A bought ball castor sits under the front of a small robot, and this part fills the gap above it so that the robot stands level. Datum: castor centre, x across the robot.

- Plate above: underside 17.5 mm over the floor.
- Castor below: 15 mm high from floor to flange. The flange is 25 × 12 mm with round ends and has two M2 screws at x = ±9.5, which pass up through this part into the structure.
- Two M3 button heads hang from the plate at x = ±3.5, each 5.7 mm in diameter and 1.65 mm high. Neither this part nor the castor may rest on them.
- Load: 2.2 N at rest, about 4 N in braking; knocks of 50 N.
- Floor dust, dry indoor air.
- 50 a year.

The gap is 17.5 - 15 = 2.5 mm, which is a stock sheet thickness, so a flat laser-cut piece of 5052 needs no machining to height. It is black anodised.

The screw heads need pockets. Two round holes of 6.3 mm, 7 mm apart, would leave a strip only 0.7 mm wide between them. One slot, 13.3 × 6.3 mm, clears both heads by 0.3 mm all round, and 0.85 mm of depth remains below them.

The outline is 25 × 12 mm with 2 mm corners, so it backs the castor's flange out to the edge, except at the slot. Long walls of 2.85 mm remain beside the slot. The 2.6 mm holes for the M2 screws leave about 1.5 mm to the slot and 1.7 mm to the ends.

CAD program (build123d, mm):

```python
"""Castor shim."""

from build123d import *

OUTSIDE_R = 2
BLOCK_W, BLOCK_T = 25, 12
FOOT_SCREWS = 7
CASTOR_SCREWS = 19
CASTOR_HOLE = 2.6
SHIM_T, SHIM_WINDOW = 2.5, 6.3  # the window clears the foot screws' heads

with BuildPart() as shim:
    with BuildSketch():
        RectangleRounded(BLOCK_W, BLOCK_T, OUTSIDE_R)
        SlotCenterToCenter(FOOT_SCREWS, SHIM_WINDOW, mode=Mode.SUBTRACT)
        with GridLocations(CASTOR_SCREWS, 0, 2, 1):
            Circle(CASTOR_HOLE / 2, mode=Mode.SUBTRACT)
    extrude(amount=SHIM_T)

result = shim.part
```
